Each track beam needs an abutment for the screw that tensions its rubber track. We need 120 a year.

Take as datum the point where the screw's axis crosses the abutment's middle plane. The screw is M20 and runs level, fore and aft. It pushes a fork 170 mm ahead, and a lock nut tightens against the abutment's rear face. The beam's two side plates have their inner faces 58 mm either side of the axis, and its top plate's underside is 74 mm above. All three are there to weld to; the beam is open below.

A track roller of 116 diameter turns close by, its axis 65 mm ahead of the datum and 62 mm below.

The brake can load the idler with twice 6.35 kN of belt pull, so allow 12.7 kN along the screw. The place fills with mud and water.

The thrust lands in the middle of a 116 mm gap, so I treat the piece as a beam between the side plates: 12.7 kN × 116 / 4 = 368 kN mm. A 20 mm plate, 98 high less the 20 mm hole, sees about 71 MPa. At 10 mm it would see four times that, and there would be too little thread.

With 20 mm of S355 the M20 thread is longer than in a standard nut, so the plate is its own nut. It is tapped after welding, when heat can no longer pull the thread.

The plate fills the gap and reaches up to the top plate, which gives three welded edges. Its lower edge stops 24 below the axis: carried on down, it would run into the roller, and here its corner clears the tread by about 9 mm. It is a plain rectangle, laser-cut, tumbled and painted with the beam.

The model, in CadQuery:

```python
"""Bulkhead, drawn lying flat: the origin is the brief's datum, y is up and z runs ahead along the screw."""

import cadquery as cq

WHEEL_Z = 154
BEAM_GAP = 116
BEAM_TOP = 240
BULKHEAD_T = 20
TUB_T = 6

top = BEAM_TOP - 6 - TUB_T - WHEEL_Z

result = (
    cq.Workplane("XY")
    .moveTo(0, (top - 24) / 2)
    .rect(BEAM_GAP, top + 24)
    .moveTo(0, 0)
    .circle(20 / 2)
    .extrude(BULKHEAD_T / 2, both=True)
)
```
